- Throws 20 m³/h of filtered pool water upward against 4 kPa.
- Turns at 2,850 rpm, anticlockwise seen from above. The motor is rated 0.17 N m.
- Datum: the shaft's shoulder, z up. Above it the shaft is 6 mm thick for 15 mm, with a flat that leaves 5 mm. An M3 thread runs 10 mm down from its end.
- It runs in a fixed round duct of about 64 mm bore. A grille begins 28.8 mm above the shoulder.
- Chlorinated water, with some fine grit.
- 12,000 a year.

This much flow at so little head calls for an axial impeller. At 62 mm diameter it leaves about 1 mm to the duct. Through the ring round a 14 mm hub the water moves at 1.8 m/s. The program's blade lead of 48 mm holds only at the middle of a blade's tip. Over its full width the tip climbs about 9.7 mm in 64°, a lead of about 55 mm. That would advance 2.6 m/s, so there is room for slip.

Four twisted blades, 2 mm thick at the tip and up to about 2.8 mm further in, each cover about 64° of their 90°. They do not overlap from above, so two mould halves can form them without slides. The parting follows the edges of each blade and slopes across the gap to the next. On the hub it climbs from 5.7 to 12.3 mm above the shoulder. Draft from half height would leave undercuts of about 0.03 mm there, so the hub's middle 7 mm are plain, and its draft of 0.6° begins above and below them. So short a face can do without draft, as the hub shrinks away from the steel round it.

Glass-filled nylon keeps the thin blades stiff. The hub is 18 mm high. Its D-shaped bore takes the torque on the shaft's flat, and 3 mm of hub above the shaft's end lets one M3 × 10 screw clamp it with 7 mm of thread.

The part in FreeCAD (millimetres):

```python
"""Impeller. Four twisted blades on a hub with a D-bore; z = 0 stands on the shaft's shoulder. It turns anticlockwise, seen from above."""

import math
import FreeCAD as App
import Part
from FreeCAD import Vector

FINE = 0.6
PUMP_TIP_D = 6
PUMP_TIP_L = 15
PUMP_FLAT = 5
IMPELLER_D, IMPELLER_HUB_D, IMPELLER_H, BLADES, BLADE_LEAD, BLADE_T = 62, 14, 18, 4, 48, 2  # 20 m3/h against the 4 kPa of inlets, clean mesh and outlet: 0.145 N m at 2850 rpm
PLAIN_LOW, PLAIN_TOP = 5.5, 12.5  # the hub has no draft between these, where the parting climbs from blade to blade


def slope(degrees):
    return math.tan(math.radians(degrees))


def rod(d, z0, z1):
    return Part.makeCylinder(d / 2, abs(z1 - z0), Vector(0, 0, min(z0, z1)))


def peg(d, z0, z1, draft=FINE):
    """A post, or the pin that cores a hole: d across at z0, narrowing toward z1."""
    length = abs(z1 - z0)
    return Part.makeCone(d / 2, d / 2 - length * slope(draft), length, Vector(0, 0, z0), Vector(0, 0, z1 - z0))


def blade_line(r):
    """Half the width of a blade at radius r, and the height of its leading edge over its middle."""
    half = 0.62 * r
    return half, -BLADE_LEAD * half / (2 * math.pi * r) * (1 + 0.004 * (IMPELLER_D / 2 - r))


def blade():
    sections = []
    for r in (IMPELLER_HUB_D / 2 - 2, IMPELLER_D / 2 + 1):
        half, rise = blade_line(r)
        thick = BLADE_T * math.hypot(1, rise / half) / 2
        corners = [(-half, -rise - thick), (half, rise - thick), (half, rise + thick), (-half, -rise + thick)]
        points = [Vector(r, y, IMPELLER_H / 2 + z) for y, z in corners]
        sections.append(Part.makePolygon(points + points[:1]))
    return Part.makeLoft(sections, True, True)


easing = PUMP_TIP_L * slope(FINE) + 0.01

trimmed = blade().common(rod(IMPELLER_D, 0, IMPELLER_H))
blades = [trimmed.rotated(Vector(0, 0, 0), Vector(0, 0, 1), 360 * k / BLADES) for k in range(BLADES)]
hub = rod(IMPELLER_HUB_D, PLAIN_LOW, PLAIN_TOP)
impeller = hub.multiFuse([peg(IMPELLER_HUB_D, PLAIN_LOW, 0), peg(IMPELLER_HUB_D, PLAIN_TOP, IMPELLER_H)] + blades)
impeller = impeller.removeSplitter()

# D-bore: a tapered pin with a flat that leans in by the same draft
flat = PUMP_FLAT - PUMP_TIP_D / 2 + easing
side = Part.makePolygon([
    Vector(-5, -5, 0),
    Vector(flat, -5, 0),
    Vector(flat - PUMP_TIP_L * slope(FINE), -5, PUMP_TIP_L),
    Vector(-5, -5, PUMP_TIP_L),
    Vector(-5, -5, 0),
])
bore = peg(PUMP_TIP_D + 2 * easing, 0, PUMP_TIP_L).common(Part.Face(side).extrude(Vector(0, 10, 0)))
impeller = impeller.cut(bore)
impeller = impeller.cut(rod(3.3, 0, IMPELLER_H))

result = impeller
Part.show(result)
```
